- Carries one wheel of a 0.3 kg toy, and takes its drive from a slip clutch. 200,000 needed a year.
- Datum: the axle's inner end, z toward the wheel, mm.
- Inner bearing: bore 3.15, z = −0.2 to 4.
- Clutch, threaded on from the inner end: an E-clip DIN 6799-1.9 (0.5 thick) at z = 5.5; a spring, 3.2 inside, to z = 17; a free gear, bore 3.1, to z = 20; a dog, bore 2.96, at z = 20.5 to 24, which must turn with the axle.
- Outer bearing: bore 4.15, z = 25.2 to 29.5. It goes on over the wheel's end, and its inner face takes end loads.
- Wheel hub: bore 3.77, z = 30 to 40.5, pressed on, and must not turn.
- Loads: 0.11 N m; 25 N radial at z = 33.6; 90 N pull on the wheel; 14 N from the spring.
- Greased, at 71 rpm.

Everything is threaded on from one end or the other, so the axle steps up to a collar and down again. Cold heading forms that from wire with almost no waste; 23MnB4 heads well and can be hardened. Plating follows.

The inner part is 3 mm across, for bearing and clutch. The collar, 6 mm across and 1 mm thick, stops the dog on one side. On the other it meets the outer bearing and takes the 90 N pull: 90 / (π × 4 × 1) = 7 MPa in shear.

The bearing length is 4 mm across, but the wheel's seat only 3.8. The seats of dog and wheel are knurled to hold torque, and the raised knurl must still pass the 4.15 mm bore. Bending is worst where the 3 mm part meets the collar, from 6.2 N at the inner bearing: 6.2 × 22 / 2.65 = 51 MPa, little for steel.

The groove is 0.55 mm wide and 1.9 mm across. Both ends are chamfered by 0.3 mm to start the fits.

The model, in build123d:

```python
"""Axle."""

import math
from build123d import *

ADD = Mode.ADD
CUT = Mode.SUBTRACT
DRAFT = 0.6
WHEEL_IN = 31
HUB_DEPTH = 10.5
GEAR_LEAD = 0.3
AXLE_D, SPINDLE_D, AXLE_Z, SHOULDER = 4, 3, 1, 25  # 4 in the cover's bearing, 3 inside the gearbox
AXLE_L = WHEEL_IN + HUB_DEPTH - AXLE_Z
KNURL_D = 3.8  # the wheel's seat: its knurl (DIN 82, pitch 0.5) rises to 4.05, and still passes the cover's bearing
COLLAR_D, COLLAR_T = 6, 1  # at the axle's shoulder: it carries a pull on the wheel to the cover
CLIP_Z, CLIP_SIZE = 6.5, (1.9, 4.5, 0.5)  # E-clip DIN 6799: groove, outside, thickness
SPRING_Z = CLIP_Z + CLIP_SIZE[2]


def slope(height, angle=DRAFT):
    return abs(height) * math.tan(math.radians(angle))


def post(places, d, z0, z1, mode=ADD, draft=DRAFT):
    """Bosses, pegs or holes: d across at z0, widening toward z1."""
    radii = (d / 2, d / 2 + slope(z1 - z0, draft))[::1 if z1 > z0 else -1]
    with Locations(*[(*p, (z0 + z1) / 2) for p in places]):
        Cone(*radii, abs(z1 - z0), mode=mode) if draft else Cylinder(d / 2, abs(z1 - z0), mode=mode)


def hole(places, d, z0, z1):
    post(places, d, z0, z1, CUT, 0)


def lathe(*runs):
    """A closed half section in (radius, height): each run of two points is a line, a longer one a curve."""
    edges, runs = [], [[Vector(r, 0, z) for r, z in run] for run in runs]
    for run, after in zip(runs, runs[1:] + runs[:1]):
        if len(run) > 1:
            edges.append(Edge.make_line(*run) if len(run) == 2 else Edge.make_three_point_arc(*run) if len(run) == 3 else Edge.make_spline(run))
        if (run[-1] - after[0]).length > 1e-6:
            edges.append(Edge.make_line(run[-1], after[0]))
    return Face(Wire(edges))


def corners(*points):
    return [[p] for p in points]


def axle_outline():
    r, big, step = SPINDLE_D / 2, AXLE_D / 2, SHOULDER - AXLE_Z
    collar = [(r, step), (COLLAR_D / 2, step), (COLLAR_D / 2, step + COLLAR_T), (big, step + COLLAR_T)]
    seat, hub = KNURL_D / 2, AXLE_L - HUB_DEPTH
    return [(0, 0), (r - GEAR_LEAD, 0), (r, GEAR_LEAD), *collar, (big, hub - GEAR_LEAD), (seat, hub), (seat, AXLE_L - GEAR_LEAD), (seat - GEAR_LEAD, AXLE_L), (0, AXLE_L)]


def clip_groove():
    return CLIP_Z - AXLE_Z, SPRING_Z - AXLE_Z + 0.05


with BuildPart() as axle:
    revolve(lathe(*corners(*axle_outline())), Axis.Z)
    hole([(0, 0)], AXLE_D, *clip_groove())
    post([(0, 0)], CLIP_SIZE[0], *clip_groove(), draft=0)

result = axle.part
```
